A hinge cheek holds a 608 bearing that fixes the hinge's position along its axis. This cover closes the cheek and holds that bearing's outer ring in place.

- The cheek ends in a 34 mm round, with four M2.5 threads on a 27 mm circle.
- The outer ring is 22 mm across and stands 1 mm out of the cheek. Only its rim, outside 19 mm, may be touched.
- A pin head 12 mm across and 3 mm high turns with the inner ring, on its outer face.
- The ring must be held tight whatever the depth of its seat within normal tolerance.
- Indoor dust and fingers stay out, and nothing should catch a sleeve.

Quantity: six a year.

To be sure of clamping the ring, the cap must meet it before it meets the cheek. Its ledge sits 0.7 mm up inside the rim while the ring stands 1 mm proud, so a 0.3 mm gap stays open under the cap and the four screws press on the ring alone.

The same recess, 22.04 mm across, centres the cap on the ring, so the screw holes need no close fit. Inside it a 19 mm hollow clears the turning pin head, with 0.5 mm left under a 1 mm floor.

The outside matches the cheek's 34 mm round. The top is 5.5 mm above the cheek, enough to sink the M2.5 heads 2.7 mm and keep 2.5 mm of metal under them. It is turned from aluminium bar, then drilled and counterbored.

CAD program (CadQuery, mm):

```python
"""Large cap."""

import cadquery as cq

CLEAR = {2.5: 2.9, 3: 3.4, 4: 4.5, 5: 5.5}
SINK = {2.5: (5, 2.7), 3: (6, 3.3), 4: (8, 4.4), 5: (10, 5.5)}  # counterbores for ISO 4762 heads
LEAD_IN = 0.3
PILOT_PLAY = 0.04  # on the recess that goes over the ring
B608 = (8, 22, 7, 12.5, 19)
RING_PROUD = 1  # each outer ring stands out of its cheek and centres the cap
LARGE_CAP = (34, 5.5, 27)
CAP_FLOOR, CAP_NIP = 1, 0.3  # this cap stands clear of its cheek by the nip

outside, high, pcd = LARGE_CAP
low, ledge = CAP_NIP, RING_PROUD
r, hollow = (B608[1] + PILOT_PLAY) / 2, B608[4] / 2

part = (
    cq.Workplane("XZ")
    .polyline([
        (0, high - CAP_FLOOR),
        (hollow, high - CAP_FLOOR),
        (hollow, ledge),
        (r, ledge),
        (r, low + LEAD_IN),
        (r + LEAD_IN, low),
        (outside / 2, low),
        (outside / 2, high - LEAD_IN),
        (outside / 2 - LEAD_IN, high),
        (0, high),
    ])
    .close()
    .revolve(360, (0, 0, 0), (0, 1, 0))
)

result = (
    part.copyWorkplane(cq.Workplane("XY", origin=(0, 0, high)))
    .polarArray(pcd / 2, 45, 360, 4)
    .cboreHole(CLEAR[2.5], *SINK[2.5])
)
```
